Upper housing of a toy tank's battery box. Datum: middle of the box's underside; x across, y back, z up.

- A tray closes it from below; their side rims meet at z 5.2.
- Board: 44 mm wide, y −28.6 to 13, top at z 16.8. Three 2.2 mm tapping screws rise through it at (0, −18.6) and (±11, 9.5), to z 25.2.
- Button caps rest on switches at z 24.8 and are pressed from above: 3.9 × 4.8 mm at (±10.4, −24.4), 9.2 × 4.8 at (0, −24.4), 10.8 square at (0, 4).
- A plug enters from above at (−31.7, −19.6), its shoulder at z 21.2. Its skirt is 4.6 × 6.6 mm with one corner cut. It meets a socket, 2 × 4 mm and up to z 19.6, on a tongue of the board that is 6.4 mm wide and ends at x −34.9.
- Beams are pinned to both ends at x ±16, z 3.9 and 19.9, against planes at y ±36. Pulling the box off loads each lower pin with about 11 N.
- Snap pins enter the +x side at (y −24, z 8.6) and the −x side at (y 6, z 14.5).
- All pins are 4.8 mm across, with a 6 mm collar that sinks 0.8 mm into the box. Their lips catch 7.1 mm in from y ±36 at the ends, and 3.1 mm in from x ±27.8 at the sides.
- The inside needs air. 100,000 a year.

This is a visible housing with many holes, so I mould it in ABS with 1.5 mm walls and 0.6 degrees of draft. Without what stands out from its walls it measures 55.6 × 61.2 × 27.6 mm.

The lower beam pins sit at z 3.9, below the side seam. The end walls therefore run down to the underside, and the pull on the pins never crosses the joint. The beams stand off the walls, so a cored bar below, and a truss with two round sockets above, reach out 5.3 mm to meet them. Solid blocks there would sink. Side cores form the pin holes.

Three bosses, 4.4 mm across with 1.75 mm pilots, come down to the board and clamp it when the screws are driven.

The lid's openings leave 0.25 mm round each cap. Sixteen slots, 1.3 mm wide, let air through. The plug's port has 0.2 mm of play, a chamfered mouth and the same cut corner, so it guides the plug and refuses it the wrong way round.

The model, in build123d:

```python
"""Box shell."""

import math
from build123d import *

UNIT = 8
GAP = 0.1  # each piece stands this far inside its place on the grid
WIDTH = UNIT - 2 * GAP
HOLE_D = 4.9
RECESS_D, RECESS = 6.2, 0.8
BOSS_D = 7.4
LEAD_IN = 0.3
DRAFT = 0.6
SLOPE = math.tan(math.radians(DRAFT))
SCREW_PILOT = 1.75
SCREW_BOSS = 4.4
LONG = 11
LENGTH = LONG * UNIT
BOX_Y = LENGTH / 2
BOX_W, BOX_L, BOX_H = 55.6, 61.2, 27.6
BOX_TOP_R, BOX_FOOT_R, BOX_EDGE_R = 7, 5, 0.8
WALL, SEAM = 1.5, 5.2
CEILING = BOX_H - WALL
ROOM_L = BOX_L - 2 * WALL
LUG_X, LUG_Y = 2 * UNIT, BOX_Y - UNIT / 2
LUG_LEVELS = [WIDTH / 2, WIDTH / 2 + 2 * UNIT]
LUG_BACK = LUG_Y - UNIT / 2  # where lug and box meet
TRUSS_X, TRUSS_RIB = 11, 1
RED_PIN, WHEEL_PIN = (-24, 8.6), (6, 14.5)  # y, z on the +x and the -x side
PAD_T = UNIT / 2 - GAP - RECESS
VENT_X, VENT_PITCH, VENT_W, VENT_APART = -15, 2.9, 1.3, 29.4
VENT_LENGTHS = [11.5, 11.5, 11.5, 11.5, 11.5, 8.8, 5.8, 2]
SQUARE_Y, BUTTON_Y, BUTTON_PITCH = 4, -24.4, 10.4
SMALL_CAP, WIDE_CAP, SQUARE_CAP = (3.9, 4.8), (9.2, 4.8), (10.8, 10.8)
BUTTONS = {"forward": (-BUTTON_PITCH, BUTTON_Y, SMALL_CAP), "stop": (0, BUTTON_Y, WIDE_CAP),
           "reverse": (BUTTON_PITCH, BUTTON_Y, SMALL_CAP), "power": (0, SQUARE_Y, SQUARE_CAP)}
CAP_PLAY = 0.25
PORT_X, PORT_Y, PORT_W, PORT_OUT, PORT_TOP, PORT_PLAY, PORT_LEAD = -31.7, -19.6, 11, -36.8, 21.2, 0.2, 0.4
SKIRT_W = 4.6
SKIRT_L = 6.6
PLUG_KEY = 1.2
CELL_PITCH = 11
TRAY_WALL = 1.2
CASE_SCREWS = [(0, -18.6), (-CELL_PITCH, 9.5), (CELL_PITCH, 9.5)]
BOARD_Z = 15.2
BOARD_T = 1.6
BOARD_TOP = BOARD_Z + BOARD_T
UP = Align.CENTER, Align.CENTER, Align.MIN


def post(diameter, height, taper=DRAFT):
    """A round boss or core from z = 0 up, with draft."""
    with BuildPart() as part:
        with BuildSketch():
            Circle(diameter / 2)
        extrude(amount=height, taper=taper)
    return part.part


def box_section(inset):
    """The box's outline across, or that of its room when set in by the wall."""
    side, top = BOX_W / 2 - inset, BOX_H - inset
    lean = side - (top - SEAM) * SLOPE
    with BuildSketch(Plane.XZ) as section:
        Polygon((side, inset), (side, SEAM), (lean, top), (-lean, top), (-side, SEAM), (-side, inset), align=None)
        fillet(section.vertices().group_by(Axis.Y)[-1], BOX_TOP_R - inset)
        fillet(section.vertices().group_by(Axis.Y)[0], BOX_FOOT_R - inset)
    return section.sketch


def box_room():
    """All that the shell leaves free: its inside, and the underside between its end walls."""
    inside = box_section(WALL)
    with BuildPart() as room:
        extrude(inside, BOX_L, both=True)
        Box(2 * BOX_W, BOX_L, SEAM, align=UP)
        with BuildSketch():
            Rectangle(2 * BOX_W, ROOM_L)
        extrude(amount=BOX_H, taper=DRAFT, mode=Mode.INTERSECT)
    return room.part


def truss_pockets():
    with BuildSketch(Plane.XY.offset(LUG_LEVELS[1] + WIDTH / 2)) as pockets:
        for x in (-TRUSS_X / 2, TRUSS_X / 2):
            half, deep = TRUSS_X / 2 - TRUSS_RIB, LUG_BACK - GAP - BOX_L / 2 - TRUSS_RIB
            Polygon((x - half, -BOX_L / 2), (x, -BOX_L / 2 - deep), (x + half, -BOX_L / 2), align=None)
    return pockets.sketch


def lug_stand():
    """What stands out from the front wall to carry two lug beams: a cored bar below, a truss and two sockets above."""
    wall, face, (low, high) = BOX_L / 2, LUG_BACK - GAP, LUG_LEVELS
    reach, pockets = face - wall, truss_pockets()
    with BuildPart() as stand:
        with BuildSketch(Plane.XZ.offset(wall)):
            with Locations((0, low)):
                SlotCenterToCenter(2 * LUG_X, WIDTH)
        extrude(amount=reach, taper=DRAFT)
        with BuildSketch(Plane.XZ.offset(face)):
            with Locations((0, low)):
                RectangleRounded(2 * LUG_X - WIDTH, WIDTH - 2.6, 1)
        extrude(amount=-reach, taper=DRAFT, mode=Mode.SUBTRACT)
        with BuildSketch(Plane.XZ.offset(wall)):
            with Locations((0, high)):
                Rectangle(2 * TRUSS_X + TRUSS_RIB, WIDTH)
        extrude(amount=reach, taper=DRAFT)
        with BuildSketch(Plane.XY.offset(high)):
            rib, valley = TRUSS_RIB / 2, -wall - TRUSS_RIB / 2
            Polygon((0, valley), (-TRUSS_X / 2 + rib, -face), (TRUSS_X / 2 - rib, -face), align=None)
            Polygon((TRUSS_X - rib - GAP, valley - rib), (TRUSS_X / 2 + rib, -face), (TRUSS_X - rib, -face), align=None)
            mirror(about=Plane.YZ)
        extrude(amount=WIDTH / 2, both=True, mode=Mode.SUBTRACT)
        extrude(pockets, WIDTH - TRAY_WALL, dir=(0, 0, -1), taper=DRAFT, mode=Mode.SUBTRACT)
        for x in (-LUG_X, LUG_X):
            with Locations(Pos(x, -wall, high) * Rot(90, 0, 0)):
                add(post(WIDTH, reach))
            with Locations((x, -face, high)):
                Box(UNIT, 2 * RECESS, WIDTH, align=UP, mode=Mode.SUBTRACT)
    return stand.part


def plug_outline(play):
    """The plug's skirt, or the port's opening. One corner is cut, so the plug goes in one way only."""
    with BuildSketch() as outline:
        Rectangle(SKIRT_W + 2 * play, SKIRT_L + 2 * play)
        chamfer(outline.vertices().group_by(Axis.X)[0].sort_by(Axis.Y)[-1], PLUG_KEY + play * (2 - math.sqrt(2)))
    return outline.sketch


def port_block(inset):
    """The plug's port on the -x side, or the room in it."""
    with BuildPart() as block:
        with BuildSketch(Plane.XY.offset(SEAM)) as outline:
            with Locations((PORT_OUT + inset, PORT_Y)):
                Rectangle(-PORT_OUT - BOX_W / 2 + WALL / 2 + inset, PORT_W - 2 * inset, align=(Align.MIN, Align.CENTER))
            fillet(outline.vertices().group_by(Axis.X)[0], 1.6 - inset)
        extrude(amount=PORT_TOP - inset - SEAM, taper=DRAFT)
    return block.part


outside, room, stand = box_section(0), box_room(), lug_stand()
opening, mouth = (Pos(PORT_X, PORT_Y, PORT_TOP - PORT_LEAD + up) * plug_outline(PORT_PLAY + up) for up in (0, PORT_LEAD))
port, port_room, mid_wall = port_block(0), port_block(TRAY_WALL), box_section(WALL / 2)
with BuildPart() as part:
    extrude(outside, BOX_L / 2, both=True)
    fillet([e for e in part.edges() if abs(e.center().Y) > BOX_L / 2 - GAP and e.center().Z > GAP], BOX_EDGE_R)
    add(port)
    add(room, mode=Mode.SUBTRACT)
    add(port_room, mode=Mode.SUBTRACT)
    extrude(opening, -TRAY_WALL, mode=Mode.SUBTRACT)  # it guides the plug before that meets the socket
    loft([opening, mouth], ruled=True, mode=Mode.SUBTRACT)
    for turn in (0, 180):
        add(stand, rotation=(0, 0, turn))
    for side, (y, z) in ((1, RED_PIN), (-1, WHEEL_PIN)):  # pin holes in the sides, each through a pad
        with BuildPart():
            with BuildSketch(Plane.XY.offset(z - BOSS_D / 2 + LEAD_IN)):
                with Locations((side * (BOX_W / 2 - PAD_T + 1.1), y)):
                    Rectangle(2, UNIT)
            extrude(amount=BOX_H, taper=-DRAFT)
            extrude(mid_wall, BOX_L, both=True, mode=Mode.INTERSECT)
        with Locations(Pos(side * (BOX_W - WIDTH) / 2 - side * GAP, y, z) * Rot(0, 90, 0)):
            Cylinder(HOLE_D / 2, WIDTH, mode=Mode.SUBTRACT)
            with Locations((0, 0, side * WIDTH / 2)):
                Cylinder(RECESS_D / 2, 2 * RECESS, mode=Mode.SUBTRACT)
    for y in (-1, 1):  # pin holes in the ends
        with Locations(*[Pos(x, y * (LUG_BACK - UNIT / 2), z) * Rot(90, 0, 0) for x in (-LUG_X, LUG_X) for z in LUG_LEVELS]):
            Cylinder(HOLE_D / 2, WIDTH, mode=Mode.SUBTRACT)
            with Locations((0, 0, -y * WIDTH / 2)):
                Cylinder(RECESS_D / 2, 2 * RECESS, mode=Mode.SUBTRACT)
    with Locations(*[(x, y, BOARD_TOP) for x, y in CASE_SCREWS]):
        add(post(SCREW_BOSS, CEILING - BOARD_TOP, -DRAFT))
        Cylinder(SCREW_PILOT / 2, CEILING - BOARD_TOP, align=UP, mode=Mode.SUBTRACT)
    with BuildSketch(Plane.XY.offset(CEILING)):
        for k, length in enumerate(VENT_LENGTHS):
            with Locations((VENT_X + k * VENT_PITCH, SQUARE_Y)), GridLocations(0, VENT_APART, 1, 2):
                SlotOverall(length, VENT_W, rotation=90)
        for x, y, (wide, long) in BUTTONS.values():
            with Locations((x, y)):
                RectangleRounded(wide + 2 * CAP_PLAY, long + 2 * CAP_PLAY, 0.5)
    extrude(amount=WALL, mode=Mode.SUBTRACT)

result = part.part
```
